Two of these baskets catch at least 2 litres of leaves and sand between them in a pool cleaner that moves 15 m³/h, and the owner lifts them out and rinses them by hand. Each stands on an upright collar, 27.5 x 177.5 mm outside, through which the water rises; from the collar's centre and top, a motor box comes within 42 mm on the inner side, a wheel arch of 63.5 mm radius has its centre 81 mm out and 2 mm down, the tub's walls are 309 mm apart, and the lid, which holds basket and snap-on cover down, is 180 mm up. Filter cloth 0.3 mm thick is welded on, a rubber flap shuts the inlet when the pump stops, and a full filter sees about 6 kPa; 24,000 a year.

Plain polypropylene welds to polypropylene cloth and is tough enough to be squeezed and knocked out by hand, so I mould the frame in it with 2 mm walls. It widens from 32.5 mm at the foot, beside the wheel arch, to 58 mm at the rim, and is 244 mm long. Inside that is about 1.3 litres.

The water enters through a throat, 17 x 156 mm, that stands 40 mm up from the floor. Dirt settles round it, below the flap on its top. A skirt 14 mm deep slips over the collar.

Each long wall has eight windows of 45 x 54 mm, in all about 390 cm² a basket. The water pushes the cloth outward, with about 15 N a window at 6 kPa, so the cloth lies in a 0.3 mm recess and is welded to every bar as well as to the frame.

The upright bars between the windows are 10 mm wide, and ribs inside thicken them to 4 mm behind the cloth. Each carries 55 mm x 6 kPa = 0.33 N/mm over 115 mm. Even with both ends held fast that is about 360 N mm, which in a bar 6 mm wide and no thicker than the wall, 1.7 mm behind the cloth, makes about 125 MPa in bending. Polypropylene yields at about 30 MPa, so the long walls of a full filter would bulge and stay bulged.

A 3 mm rod of A4 stainless steel also ties each opposite pair of bars together, 74 mm above the collar's top, clear of the flap's swing. As the cover's skirt holds the rim, that leaves spans of about 70 mm. The bars then carry about 200 N mm at the rod, where its hole leaves 5.2 mm of the rib's width, and see about 14 MPa. The rods are put in after the flap, through holes opened in the welded cloth with a hot pin, and riveted over outside. Their heads are at most 2 mm high, to stay within the cover's edge as the basket is lifted out. Some leaves will hang on the rods and have to be pulled off.

Four barbs, 1 mm proud on the long walls, hold the cover. They let go when the walls are squeezed, since the rods have heads only outside and slide in their holes.

CAD program (CadQuery, mm):

```python
"""Filter basket. The water comes in through a raised throat; the dirt settles round it, under the level of the flap.

The collar's centre is at x = 88, y = 0 and its top at z = 58; x points toward the wheel arch, z up.
"""

import math
import cadquery as cq

DRAFT = 0.6  # degrees
PLAY = 0.3  # round the cloth in its recess
BOTH = (1, -1)
S29 = (2.3, 3.2, 6.2)
INLET_X, INLET_W, INLET_L, COLLAR_Z = 88, 20, 170, 58
BASKET_FOOT, BASKET_MOUTH = (71.8, 104.3, 120), (70.3, 128.7, 122)  # (inner x, outer x, half length)
BASKET_RIM, BASKET_TOP, BASKET_T = 196, 205, 2
CATCH_Z, CATCH_W, CATCH_OUT, CATCHES = 200, 12, 1, (-70, 70)
MESH_L, MESH_H, MESH_T, MESH_Z = 218, 126, 0.3, 132
BAR_PITCH, BAR_W, BAR_T, ROD_HOLE = 55, 10, 4.3, 3.2  # upright bars between the windows, with the cloth's recess in their thickness
THROAT_X, THROAT_Y, THROAT_Z = (81, 98), 78, 100  # its bore and its top, on which the flap lies
FLAP_SCREWS = [(80, s * 86) for s in BOTH]


def slope(degrees):
    return math.tan(math.radians(degrees))


def rounded(length, width, r):
    return cq.Sketch().rect(length, width).vertices().fillet(r)


def pin(d, z0, z1, draft=DRAFT):
    """A round peg or core pin, d across at z0 and drafted toward z1."""
    high = abs(z1 - z0)
    cone = cq.Solid.makeCone(d / 2, d / 2 - high * slope(draft), high, cq.Vector(0, 0, z0), cq.Vector(0, 0, z1 - z0))
    return cq.Workplane(obj=cone)


def pilot(screw, z0, z1):
    """The cored hole in which a screw cuts its thread, with its mouth at z0."""
    return pin(screw[0] + 0.15, z0, z1)


def tapered(x0, x1, y0, y1, z0, z1, r, draft=DRAFT):
    """A block with corner radius r, of this size at z0 and drafted toward z1."""
    less = abs(z1 - z0) * slope(draft)
    sections = [
        rounded(x1 - x0 - 2 * e, y1 - y0 - 2 * e, r - e).moved(cq.Location((x0 + x1) / 2, (y0 + y1) / 2, z))
        for z, e in ((z0, 0), (z1, less))
    ]
    return cq.Workplane("XY").placeSketch(*sections).loft(ruled=True)


def basket_body(depth, top=BASKET_TOP):
    sections = []
    for z in (COLLAR_Z + depth, BASKET_RIM, top):
        t, out = min((z - COLLAR_Z) / (BASKET_RIM - COLLAR_Z), 1), max(z - BASKET_RIM, 0) * slope(DRAFT) - depth
        x0, x1, y = (a + (b - a) * t for a, b in zip(BASKET_FOOT, BASKET_MOUTH))
        section = rounded(x1 - x0 + 2 * out, 2 * (y + out), 7 + out)
        sections.append(section.moved(cq.Location((x0 + x1) / 2, 0, z)))
    return cq.Workplane("XY").placeSketch(*sections).loft(ruled=True)


def mesh_places():
    """The floors of the recesses in a basket's two long walls, z pointing outward."""
    t = (MESH_Z - COLLAR_Z) / (BASKET_RIM - COLLAR_Z)
    return [
        cq.Plane(
            origin=(BASKET_FOOT[k] + (BASKET_MOUTH[k] - BASKET_FOOT[k]) * t - s * MESH_T, 0, MESH_Z),
            xDir=(0, 1, 0),
            normal=(s * (BASKET_RIM - COLLAR_Z), 0, -s * (BASKET_MOUTH[k] - BASKET_FOOT[k])),
        )
        for k, s in ((0, -1), (1, 1))
    ]


def bar_rib(k, s, y):
    """Thickens an upright bar inward. On the wheel arch's side it deepens from the floor up, to keep clear of the throat."""
    sections = []
    for z, deep in ((COLLAR_Z + 1, BASKET_T if k else BAR_T), (COLLAR_Z + 16, BAR_T), (MESH_Z + MESH_H / 2, BAR_T)):
        x = BASKET_FOOT[k] + (BASKET_MOUTH[k] - BASKET_FOOT[k]) * (z - COLLAR_Z) / (BASKET_RIM - COLLAR_Z)
        section = cq.Sketch().rect(deep - 1, BAR_W - 2 * (z - COLLAR_Z) * slope(DRAFT))
        sections.append(section.moved(cq.Location(x - s * (deep + 1) / 2, y, z)))
    return cq.Workplane("XY").placeSketch(*sections).loft(ruled=True)


def throat(out, z0, z1):
    return tapered(THROAT_X[0] - out, THROAT_X[1] + out, -THROAT_Y - out, THROAT_Y + out, z0, z1, r=2 + out)


w, l = INLET_W / 2 + 4.3, INLET_L / 2 + 4.3
basket = basket_body(0).cut(basket_body(BASKET_T, BASKET_TOP + 1))
for k, s in ((0, -1), (1, 1)):
    for y in (-BAR_PITCH, 0, BAR_PITCH):
        basket = basket.union(bar_rib(k, s, y))
basket = basket.union(tapered(INLET_X - w - 1.9, INLET_X + w + 1.9, -l - 1.9, l + 1.9, COLLAR_Z, COLLAR_Z - 14, r=9))
basket = basket.cut(tapered(INLET_X - w + 0.2, INLET_X + w - 0.2, -l + 0.2, l - 0.2, COLLAR_Z, COLLAR_Z - 15, r=7, draft=-DRAFT))

windows = (
    cq.Workplane("YZ", origin=(60, 0, MESH_Z))
    .rarray(BAR_PITCH, 61, 4, 2)
    .rect(BAR_PITCH - BAR_W, 54)
    .extrude(80)
    .edges("|X")
    .fillet(3)
)
# for the rods that tie the long walls together
rods = cq.Workplane("YZ", origin=(60, 0, MESH_Z)).rarray(BAR_PITCH, 1, 3, 1).circle(ROD_HOLE / 2).extrude(80)
basket = basket.cut(windows).cut(rods)

basket = basket.union(throat(BASKET_T, COLLAR_Z + BASKET_T, THROAT_Z))
for x, y in FLAP_SCREWS:
    basket = (
        basket.union(pin(S29[2] + 0.6, THROAT_Z, COLLAR_Z + BASKET_T, -DRAFT).translate((x, y, 0)))
        .cut(pilot(S29, THROAT_Z, THROAT_Z - 10.5).translate((x, y, 0)))
        .cut(pin(4.2, COLLAR_Z, THROAT_Z - 12.5).translate((x, y, 0)))
    )
basket = basket.cut(throat(0, COLLAR_Z, THROAT_Z + 1))

for at in CATCHES:  # four barbs for the cover, which let go when the long walls are squeezed
    for x, s in zip(BASKET_MOUTH, (-1, 1)):
        barb = (
            cq.Workplane("XZ", origin=(0, at, 0))
            .polyline([
                (x - s, CATCH_Z),
                (x + s * CATCH_OUT, CATCH_Z),
                (x + s * CATCH_OUT, CATCH_Z + 0.6),
                (x - s * 0.1, CATCH_Z + 3),
                (x - s, CATCH_Z + 3),
            ])
            .close()
            .extrude(CATCH_W / 2, both=True)
        )
        basket = basket.union(barb)

for place in mesh_places():
    recess = cq.Workplane(place).placeSketch(rounded(MESH_L + 2 * PLAY, MESH_H + 2 * PLAY, 3)).extrude(1)
    basket = basket.cut(recess)

result = basket
```
